The shaft of a drone's outrunner motor joins the turning bell to two bearings. Distances run down from the bell's top face.

- 0 to 5 mm: the bell's bore, 12.00 mm, to be fixed on the shaft.
- 5 to 6 mm: a loose spacer.
- 6 to 12 and 33 to 39 mm: bearings of 12 mm bore, with a spacer between them.
- Above the face: the propeller hub, which lies flat on the bell and has a recess 16 mm across and 2.3 mm deep. The shaft should centre it.
- An M5 x 10 screw with a 1.2 mm washer closes the stack from below, pulling with up to 5 kN.
- Thrust lifts the bell with 150 N. Motor torque goes straight from bell to hub.

It works in spray mist, without a cover. 2,000 are needed a year.

Since the torque bypasses it, the shaft needs accuracy and rust resistance more than strength. I turn it from stainless 303, with both bearing seats and the press seat in one chucking, so that the bell runs true to the bearings.

A head on top holds the bell down. It is 2 mm thick, less than the hub's recess is deep, so the hub still rests on the bell; at 15.96 mm across it centres the hub. The screw's 5 kN shears its root, π x 12 x 2 = 75 mm², with 66 MPa.

Under the head the seat is 12.04 mm, a press fit in the bell, and a short taper leads down to 12.00 mm for the bearings. The lower end stops 0.5 mm inside the last bearing, so that the washer bears on the ring and not on the shaft. Each bearing may be 0.12 mm narrow, 0.24 mm for the two: with the end only 0.2 mm inside, the washer could land on the shaft and leave the rings loose. At 0.5 mm, 0.26 mm is left for the errors of spacers and bell.

The 1.2 mm washer is too thin: between the screw's head, 9.5 mm across, and the ring's 12 mm bore it bends for good at about 2 kN, well short of 5 kN. I ask the designer who chooses screw and washer for one 2.5 mm thick and otherwise the same. Its strength grows with the square of its thickness, by (2.5 / 1.2)² = 4.3, to over 8 kN. The screw's head then sits 1.3 mm lower, still 0.75 mm clear of the box under the motor. The screw enters 10 - 2.5 - 0.5 = 7 mm, and the M5 thread is 11 mm deep.

The part in CadQuery (millimetres):

```python
"""Motor shaft. z points up, and the bell's top face, from which the brief measures down, is at z = 87."""

import cadquery as cq

PITCH = {2.5: 0.45, 3: 0.5, 4: 0.7, 5: 0.8, 6: 1, 12: 1.75}  # ISO metric coarse


def half_section(rows):
    """The face that a turned piece is revolved from: rows of (diameter, place along the axis)."""
    return cq.Workplane("XZ").polyline([(d / 2, z) for d, z in rows]).close()


def pilot_depth(d, depth):
    return depth + 3 * PITCH[d]


SHAFT_D = 12
BEARING_Z = (48, 75)
BELL_TOP = 87
BELL_CEILING = 82
SHAFT_END, SHAFT_HEAD = BEARING_Z[0] + 0.5, (16, 2)  # the end stays clear of the washer even if both bearings are narrow
SHAFT_OUTSIDE = [(SHAFT_D - 1, SHAFT_END), (SHAFT_D, SHAFT_END + 0.5), (SHAFT_D, BELL_CEILING - 0.5), (SHAFT_D + 0.04, BELL_CEILING), (SHAFT_D + 0.04, BELL_TOP),
                 (SHAFT_HEAD[0] - 0.04, BELL_TOP), (SHAFT_HEAD[0] - 0.04, BELL_TOP + SHAFT_HEAD[1])]
SHAFT_HOLE = (5, 11)  # tapped: diameter, depth

hole_d, hole_depth = SHAFT_HOLE
end = cq.Workplane("XY", origin=(0, 0, SHAFT_END))

shaft = (
    half_section([(0, SHAFT_END), *SHAFT_OUTSIDE, (0, SHAFT_OUTSIDE[-1][1])])
    .revolve(360, (0, 0, 0), (0, 1, 0))
    .cut(end.circle(hole_d / 2).extrude(hole_depth))
    .cut(end.circle((hole_d - PITCH[hole_d]) / 2).extrude(pilot_depth(hole_d, hole_depth)))
)

result = shaft
```
